A patient lift runs on a vertical guide shaft beside a frame column. This bracket holds the lower ends of the shaft and of the lift screw to the right column. The datum is the column's axis, with x toward the machine's middle and y to the rear.

- Column: steel tube, 38.1 mm, powder coated up to 0.15 mm thick. It may not be drilled or welded, and the bracket's height is set at assembly.
- A separate outer half, 30 mm high, closes round the column's far side. It has clear holes for two M6 screws at y = ±26 mm, running along x.
- Guide shaft: 25 mm diameter, at (43.9, 0). It stands in the bracket and may not turn or rattle.
- Lift screw: hangs from above, at (51.9, 50). Its end turns in a plastic bush of 14 mm outside diameter, 12 mm long, with a 20 mm flange.
- Load: 290 N fore and aft from the shaft.
- 100 a year.

The shaft and screw must stay parallel, so both seats belong in one piece, bored in one setting. At 100 a year I mill it from 6061 and anodise it.

The body is 30 mm thick, like the outer half. Its half bore is 38.4 mm, which leaves room for the coating. The split face stands 1 mm back from the column's axis, so the two M6 screws can draw the halves tight. Their threads are 14 mm deep in this piece.

The shaft's seat is 22 mm deep and blind: the shaft stands on 8 mm of metal. An M6 set screw from the front holds it still. At 290 N the seat's pressure is 290 / (25 × 22) = 0.5 MPa.

An ear 30 mm wide reaches back to the screw and leaves 8 mm round the bush. The bush's bore goes through, with a lead-in at both faces. The outer corners are rounded to 8 mm.

The model, in CadQuery:

```python
"""Right rod bracket."""

import math
import cadquery as cq

LEAD_IN = 0.5
PITCH = {3: 0.5, 4: 0.7, 5: 0.8, 6: 1, 8: 1.25, 10: 1.5, 12: 1.75, 16: 2}  # ISO 261 coarse
TAP_DRILL = {3: 2.5, 4: 3.3, 5: 4.2, 6: 5, 8: 6.8, 10: 8.5, 12: 10.2, 16: 14}
RAIL_X = 440
BASE_W = 38.1
COLUMN_D = 38.1
COLUMN_X = RAIL_X - (BASE_W + COLUMN_D) / 2
ROD_X = 358
ROD_D = 25
SCREW_X = 350
SCREW_Y = 50
JOURNAL_D = 12
COLUMN_SEAT = COLUMN_D + 0.3  # room for the powder coat
BRACKET_T = 30
BRACKET_HALF = 33
BRACKET_IN = 335
CLAMP_GAP, CLAMP_SCREWS_Y = 2, 26
ROD_SEAT, SCREW_BUSH = 22, (JOURNAL_D, 14, 12, 20)


def facing(at, way):
    """A place whose z points along way."""
    return cq.Plane(origin=at, normal=way).location


def turned(profile):
    """A round piece about z from its (radius, z) outline."""
    return cq.Workplane("XZ").polyline(profile).close().revolve(360, (0, 0, 0), (0, 1, 0)).val()


def seat(d, depth):
    """A fitting bore with its lead-in."""
    return turned([(0, 0), (d / 2 + LEAD_IN, 0), (d / 2, -LEAD_IN), (d / 2, -depth), (0, -depth)])


def tapped(d, depth):
    """A blind thread; the tap drill runs two pitches deeper."""
    core, end = TAP_DRILL[d] / 2, depth + 2 * PITCH[d]
    return turned([(0, 0), (d / 2, 0), (d / 2, -depth), (core, -depth), (core, -end), (0, -end - core * math.tan(math.radians(20)))])


def make_left_rod_bracket():
    x_in, x_gap = BRACKET_IN - COLUMN_X, -CLAMP_GAP / 2
    x_arm = 2 * SCREW_X - BRACKET_IN - COLUMN_X
    y_arm = SCREW_Y + SCREW_X - BRACKET_IN
    bracket = (
        cq.Workplane("XY")
        .polyline([
            (x_in, -BRACKET_HALF),
            (x_gap, -BRACKET_HALF),
            (x_gap, BRACKET_HALF),
            (x_arm, BRACKET_HALF),
            (x_arm, y_arm),
            (x_in, y_arm),
        ])
        .close()
        .extrude(BRACKET_T / 2, both=True)
        .edges("|Z and (not >X)")
        .fillet(8)
        .cut(cq.Workplane("XY").circle(COLUMN_SEAT / 2).extrude(BRACKET_T, both=True))
    )
    bracket = bracket.cut(seat(ROD_D, ROD_SEAT).moved(cq.Location((ROD_X - COLUMN_X, 0, BRACKET_T / 2))))
    for side in (1, -1):
        bush = facing((SCREW_X - COLUMN_X, SCREW_Y, side * BRACKET_T / 2), (0, 0, side))
        bracket = bracket.cut(seat(SCREW_BUSH[1], BRACKET_T).moved(bush))
        clamp = facing((-CLAMP_GAP / 2, side * CLAMP_SCREWS_Y, 0), (1, 0, 0))
        bracket = bracket.cut(tapped(6, 14).moved(clamp))
    # set screw for the rod
    set_screw = (
        cq.Workplane("XZ", origin=(ROD_X - COLUMN_X, -BRACKET_HALF, 0))
        .circle(6 / 2)
        .extrude(-BRACKET_HALF)
    )
    return bracket.cut(set_screw)


result = make_left_rod_bracket().mirror("YZ")
```
